Under an optical pickup, one part must carry off the laser's 85 mW and cover the light passages from below. Positions are from the lens axis: it lies against the body's flat lower faces and is held by two 1.7 mm screws at (7.5, 7) and (−11.5, −3). The laser's metal block is above it at x 6.6 to 13.4, y −1.9 to 1.8, with a 0.6 mm gap that is filled with conducting adhesive. The passages, up to 8 mm wide, run from the axis to the detector at (14.4, −8.3) and to the laser. A motor of radius 13 mm stands at (0, 21.2), and there is 3 mm of room below the body. The air reaches 60 °C and the laser's case may reach 75 °C. 1,000,000 are made a year.

With 15 K between air and case limit, 85 mW needs area more than thickness. The plate spreads well past the passages, to about 33 × 23 mm. Its two faces give some 1,400 mm², and at 10 W/m²K the rise is 0.085/(10 × 0.0014) = 6 K. The adhesive adds about 1 K. Both figures need a test, as the upper face sees enclosed air.

Brass 0.3 mm thick conducts well enough to bring heat to the far edge, and it needs no plating. A compound die pierces and blanks it in one stroke, so it stays flat and needs no bends.

The back edge is notched to y 7.6 between the two rear corners, which keeps it 0.6 mm from the motor. The slanted front corner follows the body near the detector. Two 1.9 mm holes take the screws with a little play. The plate covers the passages but doesn't seal them against dust.

CAD program (OpenSCAD, mm):

```openscad
// Heat plate.

$fn = 96;

eps = 0.01;

plate_t = 0.3;
plate_screws = [[7.5, 7], [-11.5, -3]];
plate_outline = [[-15.9, -12.8], [12, -12.8], [17.3, -9], [17.3, 3], [12.5, 10], [8.5, 10], [4, 7.6],
                 [-4, 7.6], [-8.5, 10], [-15.9, 10]];
plate_corner_r = 1;
screw_d = 1.7;
screw_hole_d = screw_d + 0.2;

// Rounds the outer and the inner corners of a 2D shape.
module round_corners(r) {
    offset(r = -r)
        offset(r = 2 * r)
            offset(delta = -r)
                children();
}

module plate() {
    difference() {
        linear_extrude(plate_t)
            round_corners(plate_corner_r)
                polygon(plate_outline);

        for (p = plate_screws)
            translate([p[0], p[1], -eps])
                cylinder(d = screw_hole_d, h = plate_t + 2 * eps);
    }
}

plate();
```
